Please design the floor of a bench instrument, 6,000 a year. Millimetres: x right, y rearward, z up from the bench.

The cover's skirt surrounds it: inside 200 wide, y -110.5 to 79.5, open at the rear over x ±76. They meet at (±84, -56, 12.5) and (±87, 67, 26), with 2.9 screws from below. A display pod closes the cover's top and stands over the sockets: its rim lies at z 23 as far back as y 78.5, and at z 30 behind that.

It carries:
- a circuit board, 114 x 65, underside z 10.5, 2.2 screws at (-13 ±52, 52.5 ±27.5);
- a 0.7 kg weight, 150 x 60, underside z 7, centre (0, -36), M4 threads at x ±50;
- rear sockets at x/z 22/20.4 (12.7 thread, flat on top at 5.6, washer face y 87.9), -8/15.1 (8.5 opening) and -48/18.6 (11 opening).

An arm's plate, 50 wide, top z 9, enters from the right at y 32 as far as x 48, with screws at x 60 and 86. It brings 1.3 N m.

Feet, 12 across: (±82, -76), (±70, 68).

One part has to place a board, a weight, three sockets and an arm's plate, so I mould it in ABS. The cavity forms the underside, and one slide forms the socket holes.

The floor and rim are 2.5 mm thick. The rim stops at z 9 and stands 0.3 mm inside the cover's skirt. At the rear a tower 151 mm wide rises to z 29.7 as the socket panel. The threaded socket gets a D-shaped hole, so it cannot turn, and a flat seat for its washer.

The cover's screw points lie as high as z 26. Hollow posts, 11.5 mm across, bring each screw head to 2 mm below the joint, so one short screw serves all four.

The floor steps up by 6 mm over the arm's plate and carries two bosses with 2.3 mm pilots. The weight rests on two 14 mm bosses and three ribs. The feet sit in recesses 0.5 mm deep.

The model, in CadQuery:

```python
"""Lower shell."""

from math import radians, sqrt, tan
import cadquery as cq

WALL, DRAFT = 2.5, 1.5
RIM_Z = 3
HALF_W, REAR_Y = 102.5, 82
NOSE, BOW_END, STEP, FRONT_CORNER, REAR_CORNER = (0, -113), (68, -102), (68.5, -98), (97, -87), (100.5, REAR_Y)
FLOOR_Z, LIP_Z, PLAY = RIM_Z + WALL, 9, 0.3
CASE_SCREWS = [(side * x, y, z) for side in (-1, 1) for x, y, z in ((84, -56, 12.5), (87, 67, 26))]  # z: where the shells meet
FEET = [(side * x, y) for side in (-1, 1) for x, y in ((82, -76), (70, 68))]
FOOT_D, FOOT_H = 12, 3.5
BOSS_D, PILOT_D, CLEAR_D, SEAT = 6.2, 2.3, 3.3, 2  # for 2.9 mm thread-forming screws
SMALL_BOSS_D = 5
SMALL_PILOT_D = 1.8
BAY_HALF_W, BAY_Y, BAY_Z = 75, 88.3, 30  # the socket bay under the pod
BALLAST, BALLAST_AT = (150, 60, 10), (0, -36, 7)  # keeps the case down while one hand moves the arm
BALLAST_SCREWS, BALLAST_THREAD = [(-50, 0), (50, 0)], 4
POD_RIM_Z = 23
FLANGE_Y = 78.5
BOARD_T = 1.6
MAIN_BOARD, MAIN_AT = (114, 65), (-13, 52.5, 10.5)
MAIN_HOLES = [(x, y) for x in (-52, 52) for y in (-27.5, 27.5)]
MAIN_TOP, MAIN_EDGE = MAIN_AT[2] + BOARD_T, MAIN_AT[1] + MAIN_BOARD[1] / 2
BNC_AT, JACK_AT, POWER_AT = (22, MAIN_EDGE + 0.55, MAIN_TOP + 8.3), (-8, MAIN_EDGE, MAIN_TOP + 3), (-48, MAIN_EDGE, MAIN_TOP + 6.5)
BNC_THREAD = 12.7
BNC_FLAT = 5.6
BNC_SEAT = 2.35
BNC_WASHER_D = 16
PANEL_HOLES = [(BNC_AT, BNC_THREAD + PLAY), (JACK_AT, 8.5), (POWER_AT, 11)]
ARM = (126, 32)  # the swivel's axis
PLATE_R = 25
PLATE_H = 9
PLATE_LEN = 78
PLATE_SCREWS = [(-66, 0), (-40, 0)]


def slope(angle):
    return tan(radians(angle))


def left(point):
    return (-point[0], point[1])


def post(x, y, z0, z1, d, draft=0.5):
    """An upright boss or hole, d across at z0, that narrows toward z1."""
    height = abs(z1 - z0)
    direction = cq.Vector(0, 0, 1 if z1 > z0 else -1)
    cone = cq.Solid.makeCone(d / 2, d / 2 - height * slope(draft), height, cq.Vector(x, y, z0), direction)
    return cq.Workplane(obj=cone)


def rounded_rect(width, height, radius):
    return cq.Sketch().rect(width, height).vertices().fillet(radius)


def circle_through(a, b, c):
    arc = cq.Edge.makeThreePointArc(cq.Vector(a), cq.Vector(b), cq.Vector(c))
    return arc.arcCenter(), arc.radius()


def on_circle(centre, radius, toward):
    return centre + (toward - centre).normalized() * radius


def direction_and_normal(a, b):
    """The direction from a to b, and the normal that points into the case."""
    along = (cq.Vector(b) - cq.Vector(a)).normalized()
    return along, cq.Vector(0, 0, 1).cross(along)


def line_meets_circle(point, along, centre, radius, end):
    """Where a line enters (end=-1) or leaves (end=1) a circle."""
    foot = point + along * (centre - point).dot(along)
    return foot + along * (end * sqrt(radius**2 - (foot - centre).Length ** 2))


def case_plan(inset, z):
    """The case's outline, drawn in by inset, with round wing corners."""
    r = max(7 - inset, 2)
    bow_centre, bow_r = circle_through(left(BOW_END), NOSE, BOW_END)
    side_centre, side_r = circle_through(FRONT_CORNER, (HALF_W, 0), REAR_CORNER)
    step_along, step_in = direction_and_normal(BOW_END, STEP)
    front_along, front_in = direction_and_normal(STEP, FRONT_CORNER)
    rear_along, rear_in = direction_and_normal(REAR_CORNER, left(REAR_CORNER))

    bow_end = line_meets_circle(cq.Vector(BOW_END) + step_in * inset, step_along, bow_centre, bow_r - inset, -1)
    step = cq.Vector(STEP) + (step_in + front_in) * (inset / (1 + step_in.dot(front_in)))

    front = line_meets_circle(
        cq.Vector(STEP) + front_in * (inset + r), front_along, side_centre, side_r - inset - r, 1
    )
    front_start = front - front_in * r
    front_end = on_circle(side_centre, side_r - inset, front)
    front_mid = on_circle(front, r, (front_start + front_end) * 0.5)

    rear = line_meets_circle(
        cq.Vector(REAR_CORNER) + rear_in * (inset + r), rear_along, side_centre, side_r - inset - r, -1
    )
    rear_start = on_circle(side_centre, side_r - inset, rear)
    rear_end = rear - rear_in * r
    rear_mid = on_circle(rear, r, (rear_start + rear_end) * 0.5)
    side_mid = on_circle(side_centre, side_r - inset, (front_end + rear_start) * 0.5)

    b, s, f0, f1, f2, m, r0, r1, r2 = [
        (v.x, v.y)
        for v in (bow_end, step, front_start, front_mid, front_end, side_mid, rear_start, rear_mid, rear_end)
    ]
    return (
        cq.Workplane(origin=(0, 0, z))
        .moveTo(*left(b))
        .threePointArc((NOSE[0], NOSE[1] + inset), b)
        .lineTo(*s)
        .lineTo(*f0)
        .threePointArc(f1, f2)
        .threePointArc(m, r0)
        .threePointArc(r1, r2)
        .lineTo(*left(r2))
        .threePointArc(left(r1), left(r0))
        .threePointArc(left(m), left(f2))
        .threePointArc(left(f1), left(f0))
        .lineTo(*left(s))
        .close()
    )


def plate_channel(grow=0):
    plan = rounded_rect(2 * (PLATE_LEN + PLAY + grow), 2 * (PLATE_R + PLAY + grow), 3 + grow)
    return (
        cq.Workplane(origin=(ARM[0], ARM[1], RIM_Z))
        .placeSketch(plan)
        .extrude(PLATE_H - RIM_Z + grow, taper=DRAFT)
    )


def panel_holes():
    # a flat seat for the washer
    holes = (
        cq.Workplane("XZ", origin=(BNC_AT[0], BNC_AT[1] + BNC_SEAT, BNC_AT[2]))
        .circle(BNC_WASHER_D / 2 + PLAY)
        .extrude(-5)
    )
    for at, d in PANEL_HOLES:
        hole = cq.Workplane("XZ", origin=(at[0], MAIN_EDGE - 1, at[2]))
        if at == BNC_AT:
            flat = BNC_FLAT + PLAY / 2
            half = sqrt((d / 2) ** 2 - flat**2)
            hole = hole.moveTo(-half, flat).threePointArc((0, -d / 2), (half, flat)).close()
        else:
            hole = hole.circle(d / 2)
        holes = holes.union(hole.extrude(-10))
    return holes


(mx, my, mz), (bx, by, bz) = MAIN_AT, BALLAST_AT
plate_screws = [(ARM[0] + x, ARM[1] + y) for x, y in PLATE_SCREWS]

blank = case_plan(WALL + PLAY, RIM_Z).extrude(PLATE_H + WALL - RIM_Z, taper=DRAFT)
body = blank.cut(cq.Workplane(origin=(0, 0, LIP_Z)).rect(300, 300).extrude(10))
body = body.union(
    cq.Workplane(origin=(0, BAY_Y - 8, RIM_Z))
    .placeSketch(rounded_rect(2 * BAY_HALF_W + 1, 16, 3))
    .extrude(BAY_Z - PLAY - RIM_Z, taper=0.7)
)
body = body.cut(case_plan(2 * WALL + PLAY, FLOOR_Z).extrude(BAY_Z, taper=-0.7))
body = body.cut(
    cq.Workplane(origin=(0, BAY_Y - 12.8, FLOOR_Z))
    .placeSketch(rounded_rect(2 * BAY_HALF_W - 4.6, 20, 1))
    .extrude(BAY_Z, taper=-0.7)
)
# room for the pod's flange
body = body.cut(
    cq.Workplane(origin=(0, 0, POD_RIM_Z - PLAY))
    .rect(2 * HALF_W, 2 * (FLANGE_Y + PLAY))
    .extrude(BAY_Z, taper=-0.7)
)
body = body.union(plate_channel(WALL).intersect(blank))

for x, y, z in CASE_SCREWS:
    body = body.union(post(x, y, FLOOR_Z, z, 11.5, 1))
for x, y in plate_screws:
    body = body.union(post(x, y, PLATE_H + WALL, PLATE_H + 12, BOSS_D + 0.3))
for x, y in MAIN_HOLES:
    body = body.union(post(mx + x, my + y, FLOOR_Z, mz, SMALL_BOSS_D))
for x, y in BALLAST_SCREWS:
    body = body.union(post(bx + x, by + y, FLOOR_Z, bz, 14))
# a rest under the sockets
body = body.union(
    cq.Workplane(origin=(JACK_AT[0] - 16, MAIN_EDGE - 8, FLOOR_Z))
    .rect(1.5, 12)
    .extrude(mz - FLOOR_Z, taper=1)
)
# ribs under the ballast
body = body.union(
    cq.Workplane(origin=(bx, by, FLOOR_Z))
    .rarray(1, 25, 1, 3)
    .rect(BALLAST[0], 1.5)
    .extrude(bz - FLOOR_Z, taper=1)
)

body = body.cut(plate_channel())
for x, y, z in CASE_SCREWS:
    body = body.cut(post(x, y, RIM_Z, z - SEAT, 7, 1))
    body = body.cut(post(x, y, z - SEAT, z, CLEAR_D))
for x, y in plate_screws:
    body = body.cut(post(x, y, PLATE_H, PLATE_H + 10, PILOT_D))
for x, y in MAIN_HOLES:
    body = body.cut(post(mx + x, my + y, mz, RIM_Z + 1.5, SMALL_PILOT_D))
for x, y in BALLAST_SCREWS:
    body = body.cut(post(bx + x, by + y, RIM_Z, bz - WALL, 9, 2))
    body = body.cut(post(bx + x, by + y, bz - WALL, bz, BALLAST_THREAD + 0.8))
for x, y in FEET:
    body = body.cut(post(x, y, RIM_Z, FOOT_H, FOOT_D + 0.6, 5))
body = body.cut(panel_holes())

result = body
```
